A spring balancer helps a robot's lower arm. Its 35 mm pull rod, of chromed S355, has to be joined to a steel bearing eye, and this is the joint. Everything is measured from the eye's centre.

The eye has a flat-bottomed socket, 70.4 mm across and 13 mm deep, with its floor at 52 mm. The rod's end must lie at 65 mm, on the same axis. With the balancer at its shortest, its head comes close: its face is then at 72 mm, with a pocket 76 mm across whose floor is at 88 mm. Only the rod may go deeper.

The pull swings between 7.8 and 12.9 kN with every stroke of the arm, three shifts a day. The joint is never taken apart. 300 a year.

Since the joint is permanent and both neighbours are steel, welding is the plain answer, and S355 welds well. The chrome is ground off the rod's last 25 mm first, since it would spoil the weld and give off poisonous fumes. The piece is a short turned plug.

It is 70 mm across, so it drops into the eye's socket and is centred before welding. It is 33 mm long and so ends at 85 mm, 3 mm short of the pocket's floor, with 3 mm of room round it. A 6 mm chamfer on the outer end helps it enter the pocket.

The rod goes into a 35.2 mm bore, 20 mm deep. That depth leaves 13 mm of solid steel between rod and eye. The bore's mouth has a 6 mm chamfer, to be filled flush with weld. The flat floor and the 14 mm of wall below the chamfer hold the rod straight while it is welded.

A plain fillet weld round the rod would be too weak to last. Within the 3 mm of room its throat could be only 2 mm, which would carry 12.9 kN at 59 MPa and swing by 23 MPa with each stroke. Over millions of strokes a fillet weld's throat is good for a swing of about 26 MPa, or 20 MPa with the usual safety factor of 1.35, and a throat under 3 mm is too thin for steel this thick. The filled chamfer gives 6 mm. Even if 2 mm at the root don't fuse, the remaining 4 mm carry 12.9 kN at 29 MPa and swing by 12 MPa, and the 3 mm of room stays free.

The part in build123d (millimetres):

```python
"""Balancer neck. z = 0 is the end on the socket's floor, 52 mm from the eye's centre; Z points away from the eye, along the rod."""

from collections import namedtuple
from build123d import *

Seat = namedtuple("Seat", "face d depth")  # a bored seat with a lead-in
Rim = namedtuple("Rim", "face d sweep", defaults=(360,))  # the broken edge round a faced boss; sweep: degrees, evenly about the face's X
COARSE = {3: 0.5, 4: 0.7, 5: 0.8, 6: 1, 8: 1.25, 10: 1.5, 12: 1.75, 16: 2, 20: 2.5, 24: 3}
CENTRE = [(0, 0)]
LEAD_IN = 1
EDGE = 0.5
GROOVES = {2.5: (3.4, 1.9), 3.5: (4.8, 2.7)}  # width and depth for each cord: 23% squeeze
EYE_SOCKET = 70
PULL_ROD_D = 35
PULL_NECK = (33, 20)


def pitch_of(holes):
    return holes.pitch or COARSE[holes.d]


def pilot_of(holes):
    """Diameter and full depth of the drill that goes before a tap or reamer."""
    blind = not holes.kind.endswith("through")
    if holes.kind.startswith("tap"):
        return round(holes.d - pitch_of(holes), 1), holes.depth + 3 * pitch_of(holes) * blind
    if holes.kind.startswith("ream"):
        return holes.d - (0.5 if holes.d > 13 else 0.2), holes.depth + 2 * (holes.kind == "ream")
    return holes.d, holes.depth


def machine(*features):
    """Cuts seats, rims and patterns of holes into the piece that is being built."""
    cutters = []
    for cut in features:
        if isinstance(cut, Rim):
            corner = Face(Wire.make_polygon([(cut.d / 2 + EDGE * r, 0, EDGE * z) for r, z in ((-2, 1), (1, 1), (1, -2))]))
            cutters.append(Solid.revolve(corner, cut.sweep, Axis.Z).move(cut.face.location * Rot(0, 0, 50 if cut.sweep == 360 else -cut.sweep / 2)))
            continue
        if isinstance(cut, Seat):
            wall, spots = [(cut.d / 2 + LEAD_IN, 0), (cut.d / 2, -LEAD_IN), (cut.d / 2, -cut.depth)], CENTRE
        else:
            steps = list(dict.fromkeys([*([cut.head] if cut.head else []), (cut.d, cut.depth), pilot_of(cut)]))
            starts = [0, *(depth for _, depth in steps)]
            wall, spots = [(d / 2, -z) for (d, depth), start in zip(steps, starts) if depth > start for z in (start, depth)], cut.spots
        section = Face(Wire.make_polygon([(r, 0, z) for r, z in [(0, 0), *wall, (0, wall[-1][1])]]))
        cutters += [Solid.revolve(section, 360, Axis.Z).move(cut.face.location * Pos(x, y) * Rot(0, 0, 50)) for x, y in spots]
    if cutters:
        add(cutters, mode=Mode.SUBTRACT)


def chamfered(profile):
    """A lathe profile of (diameter, z) or (diameter, z, chamfer) as plain (radius, z) corners."""
    points, out = [Vector(p[0] / 2, p[1]) for p in profile], []
    for k, (here, corner) in enumerate(zip(points, profile)):
        near = (points[k - 1], points[(k + 1) % len(points)])
        out += [here + (other - here).normalized() * corner[2] for other in near] if len(corner) > 2 else [here]
    return [(p.X, p.Y) for p in out]


def outline(points, plane=Plane.XY):
    """A sketch through corners (u, v) or (u, v, radius)."""
    turn = sum(a[0] * b[1] - a[1] * b[0] for a, b in zip(points, [*points[1:], points[0]]))
    with BuildSketch() as sketch:
        Polygon(*[p[:2] for p in points[::1 if turn > 0 else -1]], align=None)
        for p in points:
            if len(p) > 2:
                fillet(sketch.vertices().sort_by_distance((p[0], p[1], 0))[0], p[2])
    return plane * sketch.sketch


def half_section(profile):
    return outline(chamfered(profile), Plane.XZ)


def groove(face, o_ring):
    """Cuts an O-ring's groove into a face of the piece that is being built."""
    wide, deep = GROOVES[o_ring[1]]
    with BuildSketch(face) as track:
        Circle(o_ring[0] / 2 + wide)
        Circle(o_ring[0] / 2, mode=Mode.SUBTRACT)
    extrude(track.sketch, -deep, mode=Mode.SUBTRACT)


def turned(profile, *holes, sealed=None):
    with BuildPart() as piece:
        revolve(half_section(profile), Axis.Z)
        machine(*holes)
        if sealed:
            groove(*sealed)
    return piece.part


# The chamfer at the bore's mouth is filled flush with weld
BALANCER_NECK = [(0, 0), (EYE_SOCKET, 0, 1), (EYE_SOCKET, PULL_NECK[0], 6), (PULL_ROD_D + 0.2, PULL_NECK[0], 6),
                 (PULL_ROD_D + 0.2, PULL_NECK[0] - PULL_NECK[1]), (0, PULL_NECK[0] - PULL_NECK[1])]

result = turned(BALANCER_NECK)
```
